- The piston gathers the push of two nested springs and passes it to a pulling rod in a robot's balancer.
- Datum: rear end of the Ø50 rod, z = 0; the springs lie towards +z.
- Outer spring: Ø220 / Ø168, rear end at z = -26, up to 25 kN.
- Inner spring: Ø158 / Ø120, rear end at z = -16, up to 13 kN.
- Both springs must stay centred.
- Rod: tapped M20 on its axis. The screw's head is Ø30 and 20 high.
- Runs 194 mm in an as-cast Ø226 bore. A closing plate lies at z = -50 when the arm is upright.
- Greased, closed space. 1,500 a year.

Everything here is round and concentric, so the piston is turned from a sawn slug of C45.

Three steps do the work. A Ø222 disc, 20 mm thick, carries the outer spring and clears the rough bore by 2 mm a side. A Ø166 step centres that spring and carries the inner one, which a Ø118 hub centres over 30 mm. Each spring has 1 mm of room on its step. The outer spring's load lies only 14 mm beyond the Ø166 step, which gives about 10 MPa of bending in the disc.

The rod enters a Ø50 socket 14 mm deep, so the screw need not centre it. The screw's head sits in a Ø32 counterbore, 1 mm below the rear face, because the closing plate is only 4 mm away. Under the head 25 mm of steel remain.

CAD program (build123d, mm):

```python
"""Piston."""

import math
from collections import namedtuple
from build123d import *

Seat = namedtuple("Seat", "up at d floor mouth lead", defaults=[0])  # a faced pad or a bore; one with a lead-in is a fit, and one no deeper than its lead-in is that chamfer alone
Flat = namedtuple("Flat", "up corners floor mouth")
Holes = namedtuple("Holes", "up at d top depth")
Reamed = namedtuple("Reamed", "up at d top depth")  # H7, for dowels and gauges
Slot = namedtuple("Slot", "up at width top depth centre", defaults=[(0, 0)])  # for a dowel beside a pilot or a first dowel at centre: snug across, and free along the radius
Taps = namedtuple("Taps", "up at d top depth pitch lean", defaults=[0, (0, 0)])  # pitch, if not coarse; lean: degrees, to stand square on a face with draft
Turned = namedtuple("Turned", "start outside inside edge", defaults=[(), 0.5])  # steps along z: (diameter, where it ends)


def spot(up, level, at=(0, 0), turn=0):
    """The place at that height on an axis, with its z along up."""
    axis = "XYZ".index(up[1])
    origin, normal = list(at), [0, 0]
    origin.insert(axis, level)
    normal.insert(axis, int(up[0] + "1"))
    return Plane(tuple(origin), (0, 1, 0) if axis == 0 else (1, 0, 0), tuple(normal)).location * Rot(0, 0, turn)


PITCH = {3: 0.5, 4: 0.7, 5: 0.8, 6: 1, 8: 1.25, 10: 1.5, 12: 1.75, 16: 2, 20: 2.5, 24: 3}
CLEAR = {3: 3.4, 4: 4.5, 5: 5.5, 6: 6.6, 8: 9, 10: 11, 12: 13.5, 16: 17.5, 20: 22}
RUN_OUT, DRILL_POINT = 3, 118  # pitches drilled past a thread; degrees
SLOT_ROOM, SLOT_LEAD = 1, 0.5  # how far a dowel may lie off its radius either way, and the chamfer of its slot
CAN_BORE = 113
ROD_D = 50
PISTON_SINK = 14
Spring = namedtuple("Spring", "wire outside coils free seat hand")  # active coils; seat: its step on the piston
SPRINGS = {"Outer spring": Spring(26, 220, 9.5, 735, -26, "right"), "Inner spring": Spring(19, 158, 13, 700, -16, "left")}
PISTON = Turned(-46, [(2 * CAN_BORE - 4, SPRINGS["Outer spring"].seat), (166, SPRINGS["Inner spring"].seat), (118, PISTON_SINK)], [(32, -25), (CLEAR[20], 0), (ROD_D, PISTON_SINK)], 1)


def outline(corners, plane=Plane.XY):
    """A face through corners (a, b) or (a, b, radius)."""
    area = sum(p[0] * q[1] - q[0] * p[1] for p, q in zip(corners, [*corners[1:], corners[0]]))
    with BuildSketch() as sketch:
        Polygon(*[c[:2] for c in (corners if area > 0 else corners[::-1])], align=None)
        for a, b, radius in (c for c in corners if len(c) == 3):
            fillet(sketch.vertices().sort_by_distance((a, b, 0))[0], radius)
    return plane * sketch.sketch.face()


def pitch_of(taps):
    return taps.pitch or PITCH[taps.d]


def tap_drill(taps):
    return round(taps.d - pitch_of(taps) + 0.01, 1) if taps.d != 12 else 10.2


def cutter(feature):
    """What one machined feature takes away, from its top down."""
    if isinstance(feature, Taps):
        r, deep = tap_drill(feature) / 2, feature.depth + RUN_OUT * pitch_of(feature)
        corners = [(0, -deep - r / math.tan(math.radians(DRILL_POINT / 2))), (r, -deep), (r, -feature.depth), (feature.d / 2, -feature.depth), (feature.d / 2, 0)]
    elif isinstance(feature, (Holes, Reamed)):
        corners = [(0, -feature.depth), (feature.d / 2, -feature.depth), (feature.d / 2, 0)]
    else:
        r, deep, lead = feature.d / 2, abs(feature.mouth - feature.floor), feature.lead
        corners = [(0, -deep), (r, -deep), *([(r, -lead)] if 0 < lead < deep else []), (r + lead, 0)]
    with BuildPart() as part:
        revolve(outline([*corners, (0, 0)], Plane.XZ), Axis.Z)
    return part.part.solid()


def places(feature, lift=0):
    level = feature.floor if isinstance(feature, Seat) else feature.top
    return [spot(feature.up, level, at) * Rot(*getattr(feature, "lean", (0, 0)), 0) * Pos(0, 0, lift) for at in feature.at]


def slot_place(slot):
    """The middle of its mouth, with x along the radius."""
    middle = spot(slot.up, slot.top, slot.at)
    return Plane(middle.position, middle.position - spot(slot.up, slot.top, slot.centre).position, Plane(middle).z_dir).location


def slot_cutter(slot):
    with BuildPart() as part:
        with BuildSketch(Plane.XY.offset(-SLOT_LEAD)) as section:
            SlotCenterToCenter(2 * SLOT_ROOM, slot.width)
        extrude(amount=SLOT_LEAD - slot.depth)
        extrude(section.sketch, SLOT_LEAD, taper=-45)
    return slot_place(slot) * part.part.solid()


def machine(features):
    """Cuts faces and seats, then holes and threads, into the piece that is being built."""
    milled, drilled = [], []
    for feature in features:
        if isinstance(feature, Flat):
            a, b = (tuple(spot(feature.up, level, corner).position) for level, corner in zip((feature.floor, feature.mouth), feature.corners))
            milled.append(Solid.make_box(*(abs(q - p) for p, q in zip(a, b)), Plane(tuple(map(min, a, b)))))
        elif isinstance(feature, Slot):
            drilled.append(slot_cutter(feature))
        else:
            tool, tools, lift = cutter(feature), *((milled, abs(feature.mouth - feature.floor)) if isinstance(feature, Seat) else (drilled, 0))
            tools += [at * Rot(0, 0, 10) * tool for at in places(feature, lift)]
    for tools in (milled, drilled):
        if tools:
            add(tools, mode=Mode.SUBTRACT, clean=False)


def stepped(start, steps, edge, inside=False, open_end=True):
    """Corners (radius, z) of a row of diameters, with each outer corner chamfered."""
    way, corners = (1 if inside else -1), []
    for k, (d, end) in enumerate(steps):
        r = d / 2
        first = k == 0 or (steps[k - 1][0] - d) * way > 2 * edge
        last = open_end if k == len(steps) - 1 else (steps[k + 1][0] - d) * way > 2 * edge
        corners += [(r + way * edge, start), (r, start + edge)] if first else [(r, start)]
        corners += [(r, end - edge), (r + way * edge, end)] if last else [(r, end)]
        start = end
    return corners


def turn(sizes):
    """Adds a turned body to the piece that is being built."""
    end = sizes.outside[-1][1]
    through = bool(sizes.inside) and sizes.inside[-1][1] == end
    bore = stepped(sizes.start, sizes.inside, sizes.edge, True, through)
    if not through:
        bore += [(0, bore[-1][1] if bore else sizes.start), (0, end)]
    revolve(outline(stepped(sizes.start, sizes.outside, sizes.edge) + bore[::-1], Plane.XZ), Axis.Z)


sizes = PISTON
features = ()

with BuildPart() as part:
    turn(sizes)
    machine(features)

result = part.part
```
